To lock a height gauge's slider, a lever turns an M5 x 0.5 screw toward a hard-chromed column 14.98 mm in diameter, and this part goes between screw and column so that the turning end never scores the chrome. It enters from outside through the screw's own thread, 4.46 mm across its crests; the screw has a 2.05 mm bore along its middle, and its end stands 8.58 mm from the column's axis when released and advances 0.14 mm in the lever's 100 degree swing. The thread is cut in the slider's bronze guide, which is bored 15.03 mm and bears on the column opposite the pad. The pad takes about 300 N, and the lock must hold 50 N along the column with oil on it. Plan for 3,000 pieces a year.

The released screw leaves 8.58 - 7.49 = 1.09 mm in front of the column. The pad is 1.0 mm thick at its middle, so about 0.09 mm of the screw's advance closes the gap, 0.025 mm takes up the play of the guide opposite and the rest of the swing tightens it.

Its disc is 4.4 mm across, the most that passes through the thread with a little play. The face is hollowed to a 7.5 mm radius, 0.25 mm deep. The hollow sits astride the column and keeps the pad from turning with the screw, and it spreads the load: 300 N over about 14 mm² is 21 MPa. With friction of 0.1 at the pad and again at the guide opposite, 300 N holds 60 N.

A spigot 2 mm in diameter and 2 mm long centres the pad in the screw's bore, and the screw turns round it. Brass C360 is softer than the chrome and turns easily at this size; the hollow is milled afterwards.

The model, in build123d:

```python
"""Lock pad. z runs outward along the screw from the hollowed face, at 0; the column lies along y, below it."""

from build123d import *

EDGE = 0.2
COLUMN_D = 15
HOLLOW = 0.25  # depth to which the face is hollowed to the column
LOCK_PAD = [(4.4, 1.25), (2, 2)]  # it stands still while the screw turns on its spigot
CUT = Mode.SUBTRACT


def length(steps):
    return sum(l for _, l in steps)


def flank(steps, start=0, edge=EDGE):
    """The (radius, z) corners of a stepped round piece, its outer edges chamfered."""
    radii, z, points = [0, *(d / 2 for d, _ in steps), 0], start, []
    for before, r, after, (_, l) in zip(radii, radii[1:], radii[2:], steps):
        points += [(r - edge, z), (r, z + edge)] if r - before > edge else [(r, z)]
        z += l
        points += [(r, z - edge), (r - edge, z)] if r - after > edge else [(r, z)]
    return points


def section(points, plane=Plane.XZ):
    with BuildSketch(plane) as sketch:
        with BuildLine():
            Polyline(points, close=True)
        make_face()
    return sketch.sketch


def stepped(steps, start=0, edge=EDGE):
    return section([(0, start), *flank(steps, start, edge), (0, start + length(steps))])


steps = LOCK_PAD

with BuildPart() as part:
    revolve(stepped(steps, edge=0.1), Axis.Z)
    with Locations((0, 0, HOLLOW - COLUMN_D / 2)):
        Cylinder(COLUMN_D / 2, COLUMN_D, rotation=(90, 0, 0), mode=CUT)

result = part.part
```
